Please design the carrier for five pneumatic units under a manipulator's arm. The fitter should be able to pipe and test them on the bench, then put them up as one set.

Datum is the middle of the set, x along the arm, y across. The arm's flat underside is 150 mm wide with a 4 mm wall, and has M4 threads at x ±155, y ±58. Each unit hangs below on two M5 × 25 screws, put in from underneath, whose heads seat 19.5 mm below the unit's top face. Screw positions:
- filter (−135, 63), (−75, 27)
- regulator (−40, −41), (0, 51)
- guard valve (42, −45), (102, −11)
- brake valve (53, 57), (101, 33)
- manifold (127, −6), (127, 50)

Together the units weigh 2 kg. Condensate may drip here. 60 a year.

The units need ten threads that a fitter can reach on the bench, so the carrier is a flat plate with the threads in it. The M5 screws reach 25 − 19.5 = 5.5 mm past the units' top faces. A 6 mm plate uses all of that, about seven turns, and no screw end stands out to hold the plate off the arm.

The outline is 330 × 140 mm with 5 mm corners. That leaves 10 mm from the end fixings to the edge and stays inside the arm's width. Four 4.5 mm clearance holes match the arm's M4 threads.

With 2 kg to carry, strength decides nothing. Stainless 304 does, because condensate would creep under paint at ten tapped holes. The plate is laser-cut and then tapped, and needs no coating.

The model, in build123d:

```python
"""Valve plate."""

from build123d import *

CLEAR = {3: 3.4, 4: 4.5, 5: 5.5, 6: 6.6, 8: 9, 10: 11, 12: 13.5, 16: 17.5}  # ISO 273 clearance holes
VALVE_PLATE_X, VALVE_PLATE_L, VALVE_PLATE_W, VALVE_PLATE_T, VALVE_PLATE_PITCH = 335, 330, 140, 6, (310, 116)
VALVES = {  # each unit's place, with x from the arm's pivot (the plate's middle is at VALVE_PLATE_X), and the offset of its two screws
    "filter": ((230, 45), (30, -18)),
    "amplifier": ((315, 5), (20, 46)),
    "guard": ((407, -28), (30, 17)),
    "brake": ((412, 45), (24, -12)),
    "manifold": ((462, 22), (0, 28)),
}


def corners(width, height=None, centre=(0, 0)):
    return [(centre[0] + i * width / 2, centre[1] + j * (height or width) / 2) for i in (-1, 1) for j in (-1, 1)]


def pair(centre, offset):
    return [(centre[0] + side * offset[0], centre[1] + side * offset[1]) for side in (-1, 1)]


def pierce(diameter, places=((0, 0),)):
    """Round holes in the sketch that is being drawn."""
    with Locations(*places):
        Circle(diameter / 2, mode=Mode.SUBTRACT)


with BuildPart() as plate:
    with BuildSketch():
        RectangleRounded(VALVE_PLATE_L, VALVE_PLATE_W, 5)
        pierce(CLEAR[4], corners(*VALVE_PLATE_PITCH))
        pierce(5, [(x - VALVE_PLATE_X, y) for valve in VALVES.values() for x, y in pair(*valve)])
    extrude(amount=VALVE_PLATE_T)

result = plate.part
```
